- Everything that enters a hired robot arm comes in through this part, at the rear of its base.
- It closes an opening of 106 × 146 mm. Datum: the opening's centre. M4 threads lie at 59 mm to each side and 79 mm up and down, in the corners and midway between.
- It carries two heavy-duty connectors. Each has a body of 29.4 × 34.2 mm going through, a flange of 37 × 58 mm, and two M3 screws 50 mm apart.
- It carries two signal sockets and two air fittings, all M12, with hexagons up to 19 mm.
- A battery lid of 58 × 84 mm, with two M4 screws 74 mm apart, needs a window of 48 × 60 mm behind it.
- It needs its own protective earth point.
- A plug, 106 mm long, may be tugged sideways at its end with 100 N.
- 1,500 a year.

This is a flat plate with many openings, so it is laser cut, from 1.9 mm DC01, and painted. It measures 130 × 170 mm, which puts the screws 6 mm from the edge.

The two connectors stand one above the other on one side, 63 mm apart, so their 58 mm flanges clear by 5. The battery window takes the lower part of the other side, 6.5 mm from those flanges once its lid is on. The four M12 holes sit above it on a 26 mm grid, which leaves room to turn a 19 mm hexagon.

The sheet would give an M4 thread under three turns and an M3 under four, so the connectors and the lid screw into pressed-in clinch nuts. A tug across the line of a connector's two screws tips its flange over an edge 18.5 mm away, and pulls on each nut with 100 × 106 / 18.5 / 2 = 286 N. A pressed-in stud near the top takes the earth wire. Painted all over, the panel would have no sure earth there, as the wire's ring would lie on paint. So the stud's hole, and a circle of 12 mm round it on the inner face, are masked before painting, and the stud is pressed in afterwards. The bare steel there would rust, so it gets a film of contact grease when the wire is fitted.

CAD program (build123d, mm):

```python
"""Panel."""

from collections import namedtuple
from math import acos, atan2, cos, degrees, hypot, radians, sin
from build123d import *

POINT = 0.3  # a drill's point, in diameters
PITCH = {2.5: 0.45, 3: 0.5, 4: 0.7, 5: 0.8, 6: 1, 8: 1.25, 10: 1, 12: 1}  # M10 and M12 are fine
CLEAR = {2.5: 2.9, 3: 3.4, 4: 4.5, 5: 5.5, 6: 6.6}
CLINCH_NUTS = {3: (4.2, 6.3, 1.5), 4: (5.4, 7.9, 2)}  # hole, body, height
STEEL_SHEET = 1.9
PANEL_W = 130
PANEL_H = 170
PANEL_RIM = 12
PLUGS = [(35, 27), (35, -36)]
PLUG_SCREWS = [(0, -25), (0, 25)]
INSERT_W, INSERT_H = 29.4, 34.2  # a double module of the modular heavy-duty series
PANEL_SOCKETS = [(-10, 58), (-36, 58)]
PANEL_EARTH = (14, 62)  # mask the hole, and a circle of 12 mm diameter round it on the inner face (z = 0), before painting
AIR_INLETS = [(-10, 32), (-36, 32)]
BATTERY_AT, BATTERY_W, BATTERY_H, BATTERY_SCREWS = (-19, -28), 58, 84, [(0, -37), (0, 37)]


def polar(radius, angle, centre=(0, 0)):
    return centre[0] + radius * cos(radians(angle)), centre[1] + radius * sin(radians(angle))


def level(z, way=1):
    return Plane((0, 0, z), (1, 0, 0), (0, 0, way))


def corners(*points):
    """The circles that round an anticlockwise polygon of (x, y, radius)."""
    circles = []
    for before, (x, y, r), after in zip(points[-1:] + points[:-1], points, points[1:] + points[:1]):
        a, b = (Vector(p[0] - x, p[1] - y).normalized() for p in (before, after))
        centre = Vector(x, y) + (a + b).normalized() * (r / sin(acos(a.dot(b)) / 2))
        circles.append((centre.X, centre.Y, r if b.cross(a).Z > 0 else -r))
    return circles


def oblong(x0, y0, x1, y1, r):
    return corners((x0, y0, r), (x1, y0, r), (x1, y1, r), (x0, y1, r))


def centred(width, height, r):
    return oblong(-width / 2, -height / 2, width / 2, height / 2, r)


def outline(circles, inset=0):
    """The wire of arcs and tangents that runs anticlockwise round the circles."""
    circles = [(x, y, r - inset) for x, y, r in circles]
    if len(circles) == 1:
        return Wire.make_circle(circles[0][2], Plane(circles[0][:2]))
    pairs = list(zip(circles, circles[1:] + circles[:1]))
    normals = [degrees(atan2(b[1] - a[1], b[0] - a[0]) - acos((a[2] - b[2]) / hypot(b[0] - a[0], b[1] - a[1]))) for a, b in pairs]
    edges = []
    for k, (a, b) in enumerate(pairs):
        enter, leave = normals[k - 1], normals[k]
        turn = (leave - enter) % 360 - (360 if a[2] < 0 else 0)
        edges.append(Edge.make_three_point_arc(*(polar(a[2], t, a) for t in (enter, enter + turn / 2, leave))))
        edges.append(Edge.make_line(polar(a[2], leave, a), polar(b[2], leave, b)))
    return Wire(edges)


def spun(points, plane=Plane.XY):
    """A profile of (radius, height), revolved about the plane's normal."""
    return plane * Solid.revolve(Face(Wire.make_polygon([(r, 0, z) for r, z in points])), 360, Axis.Z)


def stairs(start, steps):
    """The profile of (diameter, end) steps that follow each other from a start height."""
    points = []
    for diameter, end in steps:
        points += [(diameter / 2, start), (diameter / 2, end)]
        start = end
    return points


class Holes(namedtuple("Holes", "plane points kind d depth")):
    """Holes that are "drilled", "flat" bottomed, "tapped" or "reamed" to a depth."""

    def pilot(self):
        """The drill's diameter, and the depth of that diameter."""
        if self.kind == "tapped":
            return round(self.d - PITCH[self.d] + 0.001, 2 if self.d < 3 else 1), self.depth + 1.6 * PITCH[self.d]
        return (round(self.d - 0.2, 1), self.depth + 1) if self.kind == "reamed" else (self.d, self.depth)

    def solids(self):
        drill, deep = self.pilot()
        steps = [(self.d, -self.depth)] + [(drill, -deep)] * (drill < self.d)
        hole = spun([(0, 0), *stairs(0, steps), (0, -deep - POINT * drill * (self.kind != "flat"))])
        return [self.plane * Pos(*p[:2]) * hole for p in self.points]


def machine(cuts):
    """Takes the machined features off the part that is being built."""
    for feature in cuts:
        add(feature.solids(), mode=Mode.SUBTRACT, clean=False)


def shifted(points, by):
    return [(x + by[0], y + by[1], *rest) for x, y, *rest in points]


PANEL_SCREWS = [(i * (PANEL_W - PANEL_RIM) / 2, j * (PANEL_H - PANEL_RIM) / 2) for i in (-1, 0, 1) for j in (-1, 0, 1) if i or j]
PANEL_NUTS = {4: shifted(BATTERY_SCREWS, BATTERY_AT), 3: [hole for plug in PLUGS for hole in shifted(PLUG_SCREWS, plug)]}
Flat = namedtuple("Flat", "thickness circles windows tapped", defaults=((), ()))


def sheet_threads(flat):
    return [Holes(level(flat.thickness), points, "tapped", screw, flat.thickness + 2.5 * PITCH[screw]) for screw, points in flat.tapped]


def rounds(points, diameter):
    return [[(x, y, diameter / 2)] for x, y in points]


def panel():
    windows = rounds(PANEL_SCREWS, CLEAR[4]) + rounds(PANEL_SOCKETS + AIR_INLETS, 12.3) + [shifted(centred(INSERT_W + 1, INSERT_H + 1, 2), p) for p in PLUGS]
    windows.append(shifted(centred(BATTERY_W - 10, BATTERY_H - 24, 3), BATTERY_AT))
    for screw, points in PANEL_NUTS.items():
        windows += rounds(points, CLINCH_NUTS[screw][0])
    return Flat(STEEL_SHEET, centred(PANEL_W, PANEL_H, 5), windows + rounds([PANEL_EARTH], 4))


flat = panel()

with BuildPart() as part:
    with BuildSketch():
        add(Face(outline(flat.circles)))
        add([Face(outline(window)) for window in flat.windows], mode=Mode.SUBTRACT)
    extrude(amount=flat.thickness)
    machine(sheet_threads(flat))

result = part.part
```
